- Covers and seals a ring of 24 flush screw heads where two links of a robot arm meet.
- It sits on a cylinder of 132 mm diameter, between a fixed shoulder and a 1 mm thick loose ring. There are 9.5 mm between them.
- It must keep pushing that ring against the neighbouring link's face. At two of the three seams the face turns, at up to 0.14 m/s.
- The links beside it are 134 to 136 mm across; sleeves and hands slide past.
- It is fitted last, by drawing it over a T-shaped housing with a girth of about 510 mm. It comes off again for service.
- IP54, 0 to 50 °C.
- 1,200 a year.

The band has to stretch, spring back and seal, so it is a closed ring moulded in silicone. Its free bore is 122 mm, a girth of 383 mm. Passing the housing stretches it by 510 / 383, or 33%, which silicone takes easily.

On its 132 mm seat it is 8.2% stretched, and grips without glue. It needs that much, because squeezing it lengthwise swells its girth. With the length given below, that takes some 5%. Heating to 50 °C takes another 0.7%, as over 30 °C silicone grows so much more than the aluminium seat. The 2.5% left is 3 mm on the diameter, well over the moulding's tolerance. A bore of 130.8 mm would be only 0.9% stretched. A squeeze from 9.8 to 9.5 mm, or 3%, would swell its girth by half as much, 1.5%, so it would not press on its seat even at room temperature.

It is moulded 10.4 mm long for a 9.5 mm space. The squeeze pushes the loose ring against the turning face, so the rubber itself never rubs there. Of the 0.9 mm, the stretch on the seat takes 0.4 mm and cooling to 0 °C another 0.05 mm. That leaves 0.4 mm, about twice the moulding's tolerance, so even a short band keeps pushing. With the 130.8 mm bore and a length of 9.8 mm, only 0.2 mm would be left, no more than that tolerance.

The 2 mm thickness brings the outside almost level with the 136 mm link. Both outer edges are rounded, and the outside tapers by 0.1 mm a side. At the fixed shoulder the link is only 134 mm across, so the band stands 1 mm proud of it, and a sleeve could catch a square edge there and lift it. That edge has a 1 mm radius, which runs down to the link's surface.

The model, in build123d, shows the band as moulded:

```python
"""Shoulder seam band."""

from collections import namedtuple
from math import radians, tan
from types import SimpleNamespace
from build123d import *

Bolts = namedtuple("Bolts", "count m length circle start", defaults=[0])
SEAT = 0.01
CLOSE = 0.01
GAP = 0.5  # between the two sides of a seam
DRILL_POINT = 140
BAND_T, BAND_GRIP, BAND_SQUEEZE = 2, 10, 0.9  # a free band is so much under its groove, and so much too long
SLIDE_T = 1  # the PTFE ring that the band presses on the face across the seam
LIP, HUB_L, SEAL_W, SPRING_H, PILOT_L = 2, 2, 4, 1.5, 1
SHIM_T = 0.2
BRAKE_GRIP = 7
CODE_H = 3.5
CODE_GAP = 0.5
STUD = 5
DOWEL_D = 3
LONG_DOWEL_L = 16
PIN_L = 8
LARGE_CORE = dict(
    core="Large", tube_d=20, tube_bore=18, shaft_bore=22.5, journal=35, flats=32, rotor_seat=38, cam_bolts=Bolts(6, 3, 12, 28.5),
    ball=("6807", 35, 47, 7), ball_at=5, nest=5, tube_ball=("6704", 20, 27, 4), cam_hub=40, shaft_seal=47, tube_seal=26,
    brake_d=66, brake_circle=57, code_d=44, post_circle=73, window=(24, 27.5, 38), sink=(20, 40),
    board_d=96, r_flat=40.5, link="Large link", motor="Large motor", r_pins=13.2, link_aside=0, motor_aside=0,
    branch_bus=(29.5, 15), shaft_link=(-19, 35), shaft_bus=(-10, 20), tie=(23, 47), wire_d=2.7, bend=6.8,
)


def joint_size(**sizes):
    """A joint's sizes and levels. z runs from the output to the cap, 0 on the axis of the branch, which points along x."""
    j = SimpleNamespace(**sizes)
    j.groove = j.d - 4
    j.band_d = j.groove - BAND_GRIP + 2 * BAND_T
    j.branch = j.d / 2 + 2 + j.band
    j.bore = j.d - 2 * j.wall
    j.land = j.roller_pitch - 6  # under the output seal
    j.across = j.flats - 0.15  # the shaft's flats, on which the brake disc slides
    j.code_seat = j.journal - 1
    j.ball_seat = j.ball[2] - 2 * SEAT  # M6 in aluminium
    j.lip = j.gear_d - 2 * CLOSE  # of the gear plate, a transition fit on the circular spline
    j.reader_d = j.code_d + 3
    j.seam_at = j.band / 2 + 0.2
    j.seam = j.seam._replace(start=180 / j.seam.count)
    j.z_face = 1 - j.neck  # inner ring of the output bearing
    j.z_tube = j.z_face + HUB_L + 1.5
    j.z_seat = j.z_face + j.roller_w
    j.z_cup = j.z_seat - j.cup_sunk
    j.z_shim = j.z_cup - SHIM_T
    j.z_gear = j.z_cup + j.cup  # back of the circular spline
    j.z_ledge = j.z_gear - j.gear_w
    j.z_bulkhead = j.z_gear - LIP
    j.z_plate = j.z_gear + j.plate_t
    j.z_carrier = j.z_plate - j.spigot
    j.z_flange = j.z_carrier + j.carrier_t
    j.z_ball = j.z_gear + j.ball_at
    j.z_cam = j.z_gear - 1 - j.cam_w
    j.z_shaft = j.z_cam + j.cam_bolts.length / 2
    j.z_stack = j.z_plate + 1 + j.turns
    j.z_roof = j.z_stack + j.stack + j.turns + 1
    j.z_wall = j.z_roof - j.nest  # the rear bearing reaches in under the coils' ends
    j.z_brake = j.z_wall + j.ball[3] + 2 * SPRING_H
    j.z_back = j.z_brake + PILOT_L  # of the stator carrier
    j.z_reader = j.z_brake + j.brake_h
    j.z_end = j.z_reader + CODE_GAP + CODE_H  # of the rotor shaft
    j.z_tube_seal = j.z_end - j.tube_ball[3] - GAP - SEAL_W
    j.z_code = j.z_end + CODE_GAP + CODE_H
    j.z_board = j.z_back + j.post
    j.z_boss = j.z_flange + j.pillar
    j.collar = j.tube_d + 2  # of the cable liner
    j.brake_bolts = Bolts(3, 3, BRAKE_GRIP + STUD, j.brake_circle, 60)
    j.reader_screws = Bolts(3, 3, 6, j.brake_circle)
    j.sink_bolts = Bolts(2, 3, j.post, 0)
    j.posts = Bolts(4, 3, 6, j.post_circle, 45)
    j.pillars = Bolts(4, 3, 6, j.roller_bolts.circle, 45)
    j.dowel = Bolts(1, DOWEL_D, LONG_DOWEL_L, j.carrier_bolts.circle, 180)
    j.flange_pin = Bolts(1, DOWEL_D, PIN_L, j.flange_bolts.circle)
    return j


SHOULDER = joint_size(
    name="Shoulder", d=136, neck=85, top=76, rim=51.5, band=10, cap_edge=4.5, well=7.5,
    wall=4, cap_wall=2.5, socket=123, seam=Bolts(24, 4, 12, 0), flange_rim=14, flange_t=7, flange_bolts=Bolts(12, 5, 16, 78, 15),
    roller_d=126, roller_w=22, roller_t=17, roller_pitch=96, hub=56, roller_bolts=Bolts(16, 4, 25, 118), roller_seal=105,
    gear=32, ratio=120, gear_d=110, gear_w=17, pitch_d=81, cup=42, cup_sunk=3, cup_bore=26, cup_boss_d=52, cup_boss=5, cam_w=12,
    cup_bolts=Bolts(8, 8, 16, 40), gear_bolts=Bolts(16, 5, 25, 100), cup_room=86,
    plate_t=9, register=109, spigot=2.5, carrier_d=110, carrier_t=4.5, carrier_bolts=Bolts(16, 4, 20, 119, 11.25),
    stator_d=104, gap_d=66, stack=28, turns=5, brake_h=18, post=30, pillar=80,
    motor_nm=(4.3, 7.6), brake_nm=4.5, rated=330, peak=430, speed=120, **LARGE_CORE,
)


class Round(float):
    """A corner's radius; a plain number there is a chamfer."""


def section(*corners):
    """Half section of a turned shape, from corners (diameter, z) or (diameter, z, chamfer or Round)."""
    points = [Vector(c[0] / 2, c[1]) for c in corners]
    ends = []
    for k, (here, corner) in enumerate(zip(points, corners)):
        size = corner[2] if len(corner) > 2 else 0
        back, on = (points[k - 1] - here).normalized(), (points[(k + 1) % len(points)] - here).normalized()
        reach = size / tan(radians(back.get_angle(on) / 2)) if isinstance(size, Round) else size
        ends.append((here + back * reach, here + on * reach, -back, size))
    with BuildSketch(Plane.XZ) as sketch:
        with BuildLine():
            for k, (enter, leave, heading, size) in enumerate(ends):
                if (enter - ends[k - 1][1]).length > 1e-6:
                    Line(ends[k - 1][1], enter)
                if isinstance(size, Round):
                    TangentArc(enter, leave, tangent=heading)
                elif size:
                    Line(enter, leave)
        make_face()
    return sketch.sketch.face()


def drill(*sets):
    """Cuts the holes into the piece that is being built."""
    for h in sets:
        lead, end = 2, -h.depth - 0.6 * h.through
        core = h.d - 0.2 * (h.reamed and not h.through)
        d, full = (h.thread[0], -h.thread[2]) if h.thread else (h.d, end + h.reamed)
        if h.counterbore:
            wall = [(h.counterbore[0], lead), (h.counterbore[0], -h.counterbore[1]), (d, -h.counterbore[1])]
        elif h.countersink:
            wall = [(h.countersink + 2.4, 1.2), (d, (d - h.countersink) / 2)]
        else:
            wall = [(d, 0.1)]
        if h.through:
            wall += [(d, end), (0, end)]
        else:
            wall += [(d, full), (core, full)] * (d > core) + [(core, end), (0, end - core / 2 / tan(radians(DRILL_POINT / 2)))]
        tool = Solid.revolve(section((0, wall[0][1]), *wall), 360, Axis.Z)
        add([at * tool for at in h.places], mode=Mode.SUBTRACT)


def band_section(j):
    """As moulded, before it is stretched into its groove. Here z = 0 is the end face of the link that it sits on:
    the fixed shoulder is at z = -10, and the loose ring lies from -0.5 to 0.5."""
    bore, end = j.groove - BAND_GRIP, GAP - SLIDE_T + BAND_SQUEEZE
    # the larger radius runs down to the link at the fixed shoulder, so that no sleeve catches there
    return section((bore, -j.band), (j.band_d, -j.band, Round(1)), (j.band_d - 0.2, end, Round(0.4)), (bore, end))


j = SHOULDER
outline = band_section(j)
holes = ()

with BuildPart() as piece:
    revolve(outline, Axis.Z)
    drill(*holes)

result = piece.part
```
